Part of a wire guard round a bee smoker's hot can. It ties the guard's upright wires together, and it is what a hive wall touches first. One sits near the top of the guard and one near the bottom.

- Ten upright wires, 2.6 mm thick, have their centres 58 mm from the can's axis. Measured from the front they stand at 15, 45, 75, 105 and 135 degrees on both sides. Each is welded to this part and sinks 0.2 mm into it.
- The can's outside radius is 51 mm. A flat surface leant on the guard must stay at least 8 mm off it.
- At the back leave at least 45 mm open, for an air inlet and so that the guard can spread by 1.6 mm a side as it goes on.
- Nothing beyond radius 70 mm.
- The smoker, 12 N, may hang from the guard. Outdoor use.
- Two per smoker, 60,000 a year.

It goes outside the uprights, where it takes the knocks and adds its own thickness to the distance from the can. I use the uprights' size of wire, 2.6 mm mild steel: equal wires heat evenly in a resistance weld. It is zinc plated with the whole guard, after welding.

Its centre radius follows from the crossings: 58 + 2.6 − 0.2 = 60.4 mm. The outside is then at 61.7 mm, so an upright flat surface stays 10.7 mm off the can's wall, against the 8 mm asked.

The arc covers 302°, centred on the front, and ends in 2 mm straights. That carries it about 19 mm past the last upright on each side, so no weld sits at a cut end. The opening at the back is about 54 mm. It clears the inlet and leaves the guard a C that can spread. The whole piece lies flat and is bent in one pass, with its ends chamfered.

The part in FreeCAD (millimetres):

```python
"""Hoop."""

import math

import FreeCAD as App
import Part
from FreeCAD import Vector

WIRE, WIRE_END = 2.6, 0.3  # guard; its cut ends are chamfered
CAGE_R = 58
HOOP_R = CAGE_R + WIRE - 0.2  # the wires sink into each other as they are welded
HOOP_ARC = 302
HOOP_LEAD = 2


def hoop_line():
    a = math.radians(180 - HOOP_ARC / 2)
    x, y = HOOP_R * math.cos(a), HOOP_R * math.sin(a)
    end_x, end_y = x + HOOP_LEAD * math.sin(a), y - HOOP_LEAD * math.cos(a)
    return Part.Wire(
        [
            Part.LineSegment(Vector(end_x, end_y, 0), Vector(x, y, 0)).toShape(),
            Part.Arc(Vector(x, y, 0), Vector(-HOOP_R, 0, 0), Vector(x, -y, 0)).toShape(),
            Part.LineSegment(Vector(x, -y, 0), Vector(end_x, -end_y, 0)).toShape(),
        ]
    )


line = hoop_line()
first = line.Edges[0]
start = first.valueAt(first.FirstParameter)
direction = first.tangentAt(first.FirstParameter)

profile = Part.Wire(Part.makeCircle(WIRE / 2, start, direction))
rod = line.makePipeShell([profile], True, False, 1)
ends = [f for f in rod.Faces if isinstance(f.Surface, Part.Plane)]
rod = rod.makeChamfer(WIRE_END, [e for f in ends for e in f.Edges])

result = rod
Part.show(result)
```
